- Drives the output gear of a servo. It is fixed to a larger wheel that brings 0.87 N m at stall.
- Datum: the end at the wheel, z toward the other end.
- Output gear: 28 teeth, module 0.6, 25°, shift −0.2, tip 17.6 mm, brass, 11.1 mm away, z 3.1 to 8.3. Tooth force is 292 N at stall.
- Wheel: 2.8 mm thick, z 0.1 to 2.9. Its bore will be cut to suit this part, and the joint must not slip.
- Both turn at up to 259 rpm on a fixed, hardened 2 mm pin.
- Endwise they run between a bush collar at z −0.1 and another gear's end ring, 3 mm across, at z 8.4.
- Greased for life, 100,000 a year.

The centre distance leaves a pitch radius of 11.1 − 8.4 = 2.7 mm, which is nine teeth. At 25° a gear with fewer than 11.2 teeth is undercut, and a shift of (11.2 − 9)/11.2 = 0.2 just avoids it. It also matches the mate's −0.2.

So few teeth under 292 N need steel. I take quenched and tempered 42CrMo4 bar at 30 HRC, turned, reamed and hobbed, with no hardening afterwards to distort it. The strength of its teeth is still to be tested.

The bore is 2.02 mm for running play, which leaves 1.06 mm of steel under the tooth roots.

For the wheel, the same teeth continue to the other end, turned down to stubs 5.2 mm across and 2.9 mm long. Pressed into matching notches they carry torque by shape, and the full teeth form the shoulder. A plain ring at each end takes the thrust, so no tooth edge rubs.

CAD program (CadQuery, mm):

```python
"""Pinion 3."""

import math
import cadquery as cq

EDGE_R = 0.2
MESH_4 = (0.6, 25, (9, 0.2, 6.85), (28, -0.2, 17.6))  # 292 N at stall: 225 MPa at the root of the brass tooth
BACKLASH = 0.015  # each tooth of the pinions and the output gear is thinner by this
RUNNING = 0.02


def pinion(mesh):
    """Module, teeth, shift, pressure angle and tip diameter of a mesh's small gear."""
    module, angle, (teeth, shift, tip), _ = mesh
    return module, teeth, shift, angle, tip


def tip_d(gear):
    return gear[4]


def root_d(gear):
    module, teeth, shift = gear[:3]
    return module * (teeth + 2 * shift - 2.5)


Z_PINION_3 = 28.1
Z_WHEEL_3 = 33.6
Z_PINION_TOP = 36.5
STUB_3 = 5.2
BREAK = 0.1  # chamfer on the small turned pieces
MID_PIN_D = 2


def gear_outline(gear, thinner=BACKLASH):
    """Involute teeth, one of them centred on +x."""
    module, teeth, shift, angle, _ = gear
    alpha = math.radians(angle)
    pitch, tip, root = module * teeth / 2, tip_d(gear) / 2, root_d(gear) / 2
    base = pitch * math.cos(alpha)
    thickness = module * (math.pi / 2 + 2 * shift * math.tan(alpha)) - thinner

    def half(r):
        a = math.acos(min(base / r, 1))
        return thickness / (2 * pitch) + math.tan(alpha) - alpha - math.tan(a) + a

    def at(r, turn):
        return r * math.cos(turn), r * math.sin(turn)

    step = 2 * math.pi / teeth
    radii = [base + (tip - base) * f for f in (0, 0.1, 0.3, 0.6, 1)]
    outline = cq.Workplane("XY").moveTo(*at(root, -half(base)))
    for a in (k * step for k in range(teeth)):
        outline = (
            outline.lineTo(*at(base, a - half(base)))
            .spline([at(r, a - half(r)) for r in radii[1:]], includeCurrent=True)
            .threePointArc(at(tip, a), at(tip, a + half(tip)))
            .spline([at(r, a + half(r)) for r in radii[-2::-1]], includeCurrent=True)
            .lineTo(*at(root, a + half(base)))
            .threePointArc(at(root, a + step / 2), at(root, a + step - half(base)))
        )
    return outline.close()


def pinion_profile(mesh, stub, stub_l, face):
    """Diameter and height of a pinion's corners. The teeth stand back from a plain thrust ring at each end."""
    ring, tip = root_d(pinion(mesh)) - BREAK, tip_d(pinion(mesh))
    return [(ring, 0), (stub, EDGE_R), (stub, stub_l), (tip, stub_l), (tip, stub_l + face - BREAK), (ring, stub_l + face)]


def stub_pinion(mesh, stub, stub_l, face, pin):
    """A pinion that runs on a gear pin; the end for its wheel stands on z = 0"""
    length = stub_l + face
    bore, mouth = (pin + RUNNING) / 2, pin / 2 + BREAK
    sink = mouth - bore
    outside = [(d / 2, z) for d, z in pinion_profile(mesh, stub, stub_l, face)]
    inside = [(mouth, length), (bore, length - sink), (bore, sink), (mouth, 0)]
    blank = cq.Workplane("XZ").polyline(outside + inside).close().revolve(360, (0, 0, 0), (0, 1, 0))
    teeth = gear_outline((*pinion(mesh)[:4], tip_d(pinion(mesh)) + BREAK)).extrude(length)
    return blank.intersect(teeth)


PINION_3 = (MESH_4, STUB_3, Z_PINION_TOP - Z_WHEEL_3, Z_WHEEL_3 - Z_PINION_3, MID_PIN_D)

result = stub_pinion(*PINION_3)
```
